A steel spindle presses on an iron plate and turns while it does so. I want a renewable bearing between them.

It lies loose in a blind socket in the plate, 29.5 mm across and 13 mm deep; the socket's floor is the datum. A fixed collar closes the mouth at z = 13 and holds the spindle's foot in. The foot is 28 mm wide and 9 mm high, domed underneath to R20, with a 5.3 mm centre hole at its lowest point. It needs between 0.2 and 1 mm of end play under the collar, and the plate must be able to tilt on the dome.

The thrust is 8 kN at hand speed, 16 kN in a hard pull, several times a day for decades. Grease goes in at assembly and seldom again. Volume is 1,000 a year.

The pad should wear in place of the spindle and the plate, so it is phosphor bronze, turned from bar.

Its upper side is dished to the foot's own R20, which spreads the load and lets the plate tilt. At a height of 8 mm the dish is 26 mm across. Less the 6 mm well it offers π x (13² - 3²) = 503 mm², so 8 kN gives 16 MPa and a hard pull 32 MPa.

The dish's lowest point would lie 3.2 mm above the floor. With the 9 mm foot that leaves 13 - 9 - 3.2 = 0.8 mm of end play.

The well goes right through. It stores grease and keeps the edge of the foot's 5.3 mm centre hole off the bronze up to 1 degree of tilt. The outside is 29.3 mm, loose enough to drop in and lift out by hand. Outer edges are chamfered 0.5 mm.

The part in CadQuery (millimetres):

```python
"""Thrust pad."""

import cadquery as cq

SOCKET_D, SOCKET_DEPTH, END_PLAY = 29.5, 13, 0.8  # room for the platen to tilt 3 degrees on the spindle's foot
PAD_H, PAD_PLAY, WELL_D = 8, 0.2, 6
BREAK = 0.5
BUTTON_H = 9
DOME_R = 20
PAD_T = SOCKET_DEPTH - BUTTON_H - END_PLAY

dome = cq.Workplane("XY", origin=(0, 0, PAD_T + DOME_R)).sphere(DOME_R)

pad = (
    cq.Workplane("XY")
    .circle((SOCKET_D - PAD_PLAY) / 2)
    .extrude(PAD_H)
    .edges("%CIRCLE")
    .chamfer(BREAK)
    .faces(">Z")
    .workplane()
    .hole(WELL_D)
    .cut(dome)
)

result = pad
```
